- Foot under each end of a gantry beam. It lets the beam be bolted to its carriage and taken off again.
- The beam is an aluminium 6061 extrusion, 260 wide along the direction of travel. A rib stands 9 out at the foot of one face, 4 above the beam's underside. The foot is fixed to its underside for good.
- Below lies a milled steel plate, 340 along travel by 216 across, with four M12 threads at 300 x 160, centred under the beam.
- Screws go in from above, beside the beam.
- Both feet of a beam must lie in one plane.
- Load: 6.5 kN along travel, acting 150 above the beam's underside, reversing all day.
- 200 a year.

To be welded to a 6061 beam, the foot has to be aluminium too. I cut it from 6061 plate by laser, 340 x 216, to match the steel plate below.

Its wings stand 40 out on both sides of the beam. The M12 heads, 18 in diameter, then clear the beam's rib by 2.

The foot can't be welded along the ribbed face: the rib hangs 4 over it, and a bead outside the rib would foul the heads. So both 340 edges are milled to a bevel of 8 at the top. The foot is welded to the beam's underside along these bevels, and to the plain face with a bead of 6, which clears the heads there. Over 260 each, the two bevel seams alone take the 975 N m at the beam's underside with 5 MPa.

With the foot's own 18, the 6.5 kN act 168 above the steel plate and tip the foot with 1092 N m. Over bolts 300 apart, each of the two on one side pulls 1.8 kN. At 20 mm from the beam's plain face this bends the wing with 73 N m, or 7 MPa in 18 mm plate, 200 wide between the bevels, far below what the softened metal beside a weld can bear.

On the ribbed side only the ends of the bevel seams hold the wing, each 31 from the middle of a bolt. There a bolt bends it with 57 N m. The bevel runs on past the beam and thins the wing's edge. If a strip 35 wide takes this, less the 8 of the bevel, it sees 39 MPa. Softened 6061 yields at about 100, but the end of a seam can crack far below that when the load reverses all day. So 18 mm is for strength as well as stiffness, and a welded foot has to pass a fatigue test at 6.5 kN before the rest are made.

The plate starts 2 thicker. Once both feet are welded on, their undersides are faced and the 13.5 holes drilled in one set-up with the beam, which puts them in one plane.

CAD program (CadQuery, mm):

```python
"""Beam foot."""

import cadquery as cq

CLEAR = {3: 3.4, 4: 4.5, 5: 5.5, 6: 6.6, 8: 9, 10: 11, 12: 13.5, 14: 15.5, 16: 17.5, 24: 26}  # ISO 273 medium

RISER_PLATE, RISER_PLATE_T, RISER_BOLTS = (340, 216), 18, (300, 160)
WELD_BEVEL = 8  # at 45 degrees, for the seams under the beam

# What the bevel takes off the top of one 340 edge; it is drawn past the plate on all sides
edge = RISER_PLATE[1] / 2
bevel = (
    cq.Workplane("YZ")
    .polyline([(edge - 2 * WELD_BEVEL, WELD_BEVEL), (edge + WELD_BEVEL, WELD_BEVEL), (edge + WELD_BEVEL, -2 * WELD_BEVEL)])
    .close()
    .extrude(RISER_PLATE[0], both=True)
)

result = (
    cq.Workplane("XY")
    .workplane(offset=-RISER_PLATE_T)
    .rect(*RISER_PLATE)
    .extrude(RISER_PLATE_T)
    .edges("|Z")
    .fillet(10)
    .faces(">Z")
    .workplane(origin=(0, 0, 0))
    .rarray(*RISER_BOLTS, 2, 2)
    .hole(CLEAR[12])
    .cut(bevel)
    .cut(bevel.mirror("XZ"))
)
```
